Lasers, a receive amplifier and fibre arrays of a 400G transceiver need one stiff, heat-spreading floor in front of the circuit board. Datum: the board's front edge (y, positive toward the rear) and its upper face. The board is 13.7 wide and 1.0 thick. The amplifier, 0.25 thick, must stand flush with the board's face. So must the laser submounts, also 0.25 thick, on a cooler 5.0 x 3.0 x 0.85 centred at x 2.1, y -1.55. Fibre arrays sit on the floor from y -6.5. The bay is 14.0 wide, and a processor under the board begins at y 5.2. A thermal pad, 0.75 thick as squeezed, rests on a pedestal 4.0 below the board's face and takes 1.9 W; the cover backs the floor's outer edges. 50,000 a year.

Heat comes from small chips and leaves through a wide pad, so I choose copper, plated with nickel and gold. The block is blanked from 3.0 strip, which just fills the height between floor and pad, and two seats are milled into it.

It is 13.6 x 11.0. The rear 4.0 is cut down by 0.85 to lap under the board. That leaves 0.1 for glue, which takes up the scatter in the board's thickness, so the chips stay level with its face. The cooler's pocket, 5.6 x 3.4, has the same depth, so one tool setting makes both, and it opens into the board's seat to let the lasers stand close to the edge. Its corners have an 0.8 radius for the cutter. Copper expands more than the ceramic parts, so the glued joints need temperature cycling.

The model, in OpenSCAD:

```openscad
// Carrier. Its origin is the middle of its underside, 1.5 in front of the board's front edge and 3.25 below the board's upper face.

$fn = 96;
eps = 0.01;

BODY_TOP = 4.5;
CARD_T = 1.0;
SEAM = BODY_TOP - 2.25; // the board's upper face; heights up to DECK count from the axis of the module's optical port
CARD_Z = SEAM - CARD_T;
CARRIER_W = 13.6;
CARRIER_L = 11.0;
CARRIER_T = 3.0;
CARRIER_LAP = 4.0;
CARRIER_R = 1.5;
CHIP_T = 0.25;
GLUE = 0.1;
DECK = SEAM - CHIP_T; // lasers and amplifier stand flush with the board, close to its edge, for short bonds
CARRIER_STEP = DECK - CARD_Z + GLUE; // the glue line takes up the card's thickness
TX_X = 1.8;
COOLER_X = TX_X + 0.3;
POCKET_W = 5.6;
POCKET_L = 3.4;
POCKET_R = 0.8;

step = CARRIER_L / 2 - CARRIER_LAP;

module rounded_rect(w, l, r) {
    offset(r = r) offset(delta = -r) square([w, l], center = true);
}

difference() {
    linear_extrude(CARRIER_T)
        rounded_rect(CARRIER_W, CARRIER_L, CARRIER_R);

    // Seat for the board, and the cooler's pocket, which opens into it
    translate([0, step, CARRIER_T - CARRIER_STEP])
        linear_extrude(CARRIER_STEP + eps) {
            translate([-CARRIER_W / 2 - eps, 0])
                square([CARRIER_W + 2 * eps, CARRIER_LAP + eps]);
            translate([COOLER_X, 0])
                rounded_rect(POCKET_W, 2 * POCKET_L, POCKET_R);
        }
}
```
